- Keeps dust and splashed water out of a belt housing, IP54, between its milled rim and a flat aluminium cover.
- Datum: the screw's axis; x across, y up, in mm.
- Rim outside: 82.6 wide, y = −36 to 126, corners 2.5. The rim is 3 wide at the sides and 2.5 at top and bottom, and widens round each screw to a boss of 4 radius.
- M4 screws at (±37, −31.7), (±37, 36) and (±20, 121.7).
- The cover is only 2.5 thick, and its screws stand up to 87 apart. It must not bow between them.
- The screws are drawn down until cover and rim are 1.0 apart.
- A belt runs just inside, so nothing may hang into the opening.
- Needed: 300 a year, and spares for belt changes.

The thin cover decides this part. Solid rubber would need so much pressure to seal that the sheet would bow between its screws and leak there. Closed-cell nitrile sponge seals at a light squeeze, and its closed cells do not soak up water.

I cut it 1.5 mm thick. In the 1.0 mm gap it loses a third of its thickness, which also evens out small waves in the cover.

The shape is the housing's rim itself: the same outside, the same opening, and the same widening round each boss. The narrow strips then rest on metal everywhere, and no edge reaches the belt. Holes of 4.5 mm let the screws through without dragging the sponge round.

A water jet cuts the 2.5 mm strips cleanly and needs no die at this volume. The sponge must not go on a laser: most nitrile sponge is blended with PVC, which gives off hydrogen chloride when it burns, and the edges would char.

The part in CadQuery (millimetres):

```python
"""Cover gasket."""

import cadquery as cq
from math import pi, sqrt

M3, M4, M5 = 3, 4, 5
CLEAR = {M3: 3.4, M4: 4.5, M5: 5.5}
BLOCK_W = 82.6
SCREW_TEETH = 38
MOTOR_TEETH = 19
BELT_PITCH = 5
BELT_LENGTH = 315
SCREW_PITCH_R, MOTOR_PITCH_R = (teeth * BELT_PITCH / (2 * pi) for teeth in (SCREW_TEETH, MOTOR_TEETH))
BELT_RUNS = BELT_LENGTH - pi * (SCREW_PITCH_R + MOTOR_PITCH_R)
CENTRES = round((BELT_RUNS + sqrt(BELT_RUNS ** 2 - 8 * (SCREW_PITCH_R - MOTOR_PITCH_R) ** 2)) / 4, 1)
AXIS_HEIGHT = 36
HOUSING_H = 162
HOUSING_R = 2.5
HOUSING_MID = HOUSING_H / 2 - AXIS_HEIGHT
HOUSING_WALL = 3
HOUSING_END_WALL = 2.5
POCKET_R = 5.5
BOSS_R = 4
MID_BOSS_X, MID_BOSS_Y = 37, 36
COVER_HOLES = [(side * x, y) for x, y in ((MID_BOSS_X, -31.7), (MID_BOSS_X, MID_BOSS_Y), (20, 121.7)) for side in (1, -1)]
GASKET_T = 1.5


def housing_outline(height):
    return (
        cq.Workplane("XY")
        .center(0, HOUSING_MID)
        .rect(BLOCK_W, HOUSING_H)
        .extrude(height)
        .edges("|Z")
        .fillet(HOUSING_R)
    )


def housing_pocket(height):
    bosses = (
        cq.Workplane("XY")
        .pushPoints([
            cq.Location((x, y, 0), (0, 0, 1), 90 if y > CENTRES else 0 if x > 0 else 180)
            for x, y in COVER_HOLES
        ])
        .circle(BOSS_R)
        .extrude(height)
    )
    return (
        cq.Workplane("XY")
        .center(0, HOUSING_MID)
        .rect(BLOCK_W - 2 * HOUSING_WALL, HOUSING_H - 2 * HOUSING_END_WALL)
        .extrude(height)
        .cut(bosses)
        .edges("|Z")
        .fillet(POCKET_R)
    )


gasket = (
    housing_outline(GASKET_T)
    .cut(housing_pocket(GASKET_T))
    .faces(">Z")
    .workplane(origin=(0, 0, GASKET_T))
    .pushPoints(COVER_HOLES)
    .hole(CLEAR[M4])
)

result = gasket
```
